We need the flat middle of an arched cabinet roof. Take x from the centre, y from the front edge and z up from the underside. Curved corners, 25 mm thick and 400 deep, butt against it at x ±200. Each brings two 34 mm cam bolts at y 88 and 344 and two 8 mm dowels at y 120 and 312, all at z 9.

Two door magnets hang below, on 3 mm screws that go 13 mm in at x ±35 and ±65, y 31.5. Two anti-tip straps are screwed down from above at x ±150, y 320, with 4 mm screws reaching 17.5 mm in. Each strap may pull about 80 N towards the rear edge. A back sheet 4 mm thick, front face at y 381, rises to z 6 and must be held there.

The upper and front faces are seen, under thin paint that shows grain. Yearly need: 800.

The corners fix the outline at 400 x 400 mm, and 25 mm thickness brings the faces flush with them. That also gives the strap screws their depth: a 19 mm pilot from above leaves 6 mm, so nothing breaks through below. Each strap loads its screw across the shank, not straight out of the board.

The material is ash-veneered MDF, sawn, edge-banded with ash along the front, grooved and bored. Sawn MDF has no grain to show there; the 400 mm depth includes the band. All four cam pockets open downwards, 34 mm from the ends and 13.5 deep, so no cam shows from outside. Dowel bores run 24 mm into the ends.

The back's groove is 4.8 mm wide and 8 deep, 2 mm more than the sheet needs. It runs right through both ends, to carry on into the corners. The magnets get 2.1 mm pilots, 14 deep.

CAD program (CadQuery, mm):

```python
"""Top."""

import cadquery as cq

WIDTH = 1100
DEPTH = 400
FRAME = 25  # sides, corners, top and bottom
ARCH_R = 350
BACK_Y = 381
GROOVE_W = 4.8
GROOVE_D = 8
DOOR_T = 16
CAM_D, CAM_SETBACK = 15, 34  # 15 mm cam on a 34 mm bolt
CAM_AXIS = 9
CAM_POCKET = 13.5
BOLT_HOLE = 8
CAM_Y, DOWEL_Y = (88, 344), (120, 312)
DOWEL_D = 8
EDGE_BORE = 24
PILOT = {3: 2.1, 3.5: 2.5, 4: 2.8, 6.3: 5}  # by screw size
PILOT_L = {"plate": 21, "cup": 13, "strike": 11.5, "rail": 12, "catch": 14, "strap": 19, "back": 22, "drawer": 20}
CATCH_X = 50
CATCH_Y = 14
CATCH_PITCH = 30
STRIKE_T = 1.5
STRAP_X = 150
STRAP_REACH = 80
HANDS = -1, 1
ARCH_X = WIDTH / 2 - ARCH_R


def bore(plane, d, depth, points):
    return plane.pushPoints(points).circle(d / 2).extrude(depth)


def cam_holes(body):
    cams = [(s * (ARCH_X - CAM_SETBACK), y) for s in HANDS for y in CAM_Y]
    body = body.cut(bore(cq.Workplane("XY"), CAM_D, CAM_POCKET, cams))
    for s in HANDS:
        end = cq.Workplane("YZ", origin=(s * ARCH_X, 0, CAM_AXIS))
        body = body.cut(bore(end, BOLT_HOLE, -s * CAM_SETBACK, [(y, 0) for y in CAM_Y]))
        body = body.cut(bore(end, DOWEL_D, -s * EDGE_BORE, [(y, 0) for y in DOWEL_Y]))
    return body


top = (
    cq.Workplane("XY")
    .box(2 * ARCH_X, DEPTH, FRAME, centered=(True, False, False))
    .cut(
        cq.Workplane("XY", origin=(0, BACK_Y, 0))
        .box(2 * ARCH_X, GROOVE_W, GROOVE_D, centered=(True, False, False))
    )
)
top = cam_holes(top)

catch_holes = [
    (s * CATCH_X + t * CATCH_PITCH / 2, DOOR_T + STRIKE_T + CATCH_Y)
    for s in HANDS
    for t in HANDS
]
top = top.cut(bore(cq.Workplane("XY"), PILOT[3], PILOT_L["catch"], catch_holes))

straps = [(s * STRAP_X, DEPTH - STRAP_REACH) for s in HANDS]
top = top.cut(
    bore(cq.Workplane("XY", origin=(0, 0, FRAME)), PILOT[4], -PILOT_L["strap"], straps)
)

result = top
```
